This piece limits how far a screen arm swings on its post. The post is a 34.9 mm steel journal with a keyway 8 mm wide, whose floor lies 14 mm from the axis. The piece sits still on the post, in a 6 mm space between a bush's PTFE-lined flange (47 mm across), which turns with the arm and bears on it, and a locknut.

A hardened 8 mm pin in the arm circles at 29 mm radius. Seen from below, with the keyway at 90°, the pin's middle position is at -25°, and it must stop 90° to each side of that. The arm's hub closes round everything at 70 mm diameter.

Design for a 100 N shove on the screen, 0.9 m from the axis. It must keep its shape for years of such knocks, lightly greased and out of sight. 200 needed per year.

The shove gives 90 N m: 3.1 kN at the pin, and about 5.7 kN at a key 15.7 mm from the axis. The key touches its keyway over only 2.7 x 6 mm, so it sees about 350 MPa. Mild steel would yield at 235. Wear plate of 450 HB takes it as delivered, and laser cutting gives the whole outline with no hardening afterwards. But its rolled faces would scour the PTFE lining of the bush's flange, and its thickness can be some tenths off. So the ring is cut from 8 mm plate, and both faces are ground to 6 mm and Ra 0.4. Blackening is enough under grease.

The ring is 6 mm thick, 68 mm outside and 35.3 mm inside, with a 7.7 mm key in one piece with it. A notch lets the pin travel. The pin's own radius takes up asin(4/29) = 7.9° at each end, so the notch spans 196° about -25°.

In the notch the ring is still 48 mm across. That supports the bush's whole flange and stays 1 mm clear of the pin.

The part in build123d (millimetres):

```python
"""Stop ring."""

from functools import cache
from math import acos, asin, cos, degrees, radians, sin, tan
from build123d import *

SHOULDER_RANGE = 90
SHOULDER_BACK = 25
PIVOT_D = 35
FLANGE_D = 68
STOP_RADIUS = 29
SHOULDER_PIN = 8
RING_THICK = 6
KEYWAY = (8, 14)
CUT = Mode.SUBTRACT
X, Y, Z = Vector(1, 0, 0), Vector(0, 1, 0), Vector(0, 0, 1)


def corner_edges(corners, closed=True):
    """Lines through corners (u, v) or (u, v, radius), with those corners rounded."""
    points, runs = [Vector(*c[:2]) for c in corners], []
    for k, (corner, p) in enumerate(zip(corners, points)):
        radius = corner[2] if len(corner) > 2 else 0
        if radius:
            a, b = (points[k - 1] - p).normalized(), (points[(k + 1) % len(points)] - p).normalized()
            half = acos(a.dot(b)) / 2
            runs.append((p + a * (radius / tan(half)), p + (a + b).normalized() * (radius / sin(half) - radius), p + b * (radius / tan(half))))
        else:
            runs.append((p,))
    edges = []
    for k, run in enumerate(runs):
        edges += [Edge.make_three_point_arc(*run)] if len(run) > 1 else []
        ahead = runs[(k + 1) % len(runs)][0]
        if (closed or k + 1 < len(runs)) and (ahead - run[-1]).length > 1e-5:
            edges.append(Edge.make_line(run[-1], ahead))
    return edges


def outline(*corners):
    turn = sum(a[0] * b[1] - b[0] * a[1] for a, b in zip(corners, corners[1:] + corners[:1]))
    return Face(Wire(corner_edges(corners if turn > 0 else corners[::-1])))


def rounded(u0, u1, v0, v1, radius=0):
    return outline((u0, v0, radius), (u1, v0, radius), (u1, v1, radius), (u0, v1, radius))


def circle(d, u=0, v=0):
    return Face(Wire(Edge.make_circle(d / 2, Plane((u, v, 0)))))


def polar(radius, angle):
    return radius * cos(radians(angle)), radius * sin(radians(angle))


def pierced(face, *openings):
    return Face(face.outer_wire(), [o.outer_wire() for o in openings])


def across(axis, at):
    return {"x": Plane.YZ.offset(at), "y": Plane.XZ.offset(-at), "z": Plane.XY.offset(at)}[axis]


def pad(sketch, axis, start, end, mode=Mode.ADD, taper=0):
    way = {"x": X, "y": Y, "z": Z}[axis] * (1 if end > start else -1)
    face = across(axis, start) * sketch
    extrude(face if face.normal_at().dot(way) > 0 else -face, amount=abs(end - start), dir=way, taper=taper, mode=mode)


def block(x0, x1, y0, y1, z0, z1, mode=Mode.ADD):
    pad(rounded(x0, x1, y0, y1), "z", z0, z1, mode)


def rods(d, axis, start, end, *places, mode=Mode.ADD):
    way = {"x": X, "y": Y, "z": Z}[axis] * (1 if end > start else -1)
    add([Solid.make_cylinder(d / 2, abs(end - start), Plane(across(axis, start).from_local_coords(p), z_dir=way)) for p in places or [(0, 0)]], mode=mode)


def holes(d, axis, start, end, *places):
    rods(d, axis, start, end, *places, mode=CUT)


@cache
def make_stop_ring():
    """Drawn as seen from below, so +z points down the post. Its key is on +y; the arm's pin runs in the notch toward +x."""
    edge = SHOULDER_RANGE + degrees(asin(SHOULDER_PIN / 2 / STOP_RADIUS))
    with BuildPart() as stop:
        pad(pierced(circle(FLANGE_D), circle(PIVOT_D + 0.3)), "z", 0, RING_THICK)
        with BuildPart(mode=CUT):
            pad(outline((0, 0), *[polar(60, k * edge / 2 - SHOULDER_BACK) for k in range(-2, 3)]), "z", 0, RING_THICK)
            holes(2 * STOP_RADIUS - SHOULDER_PIN - 2, "z", 0, RING_THICK)
        block(0.15 - KEYWAY[0] / 2, KEYWAY[0] / 2 - 0.15, KEYWAY[1] + 0.3, 19, 0, RING_THICK)
    return stop.part


result = make_stop_ring()
```
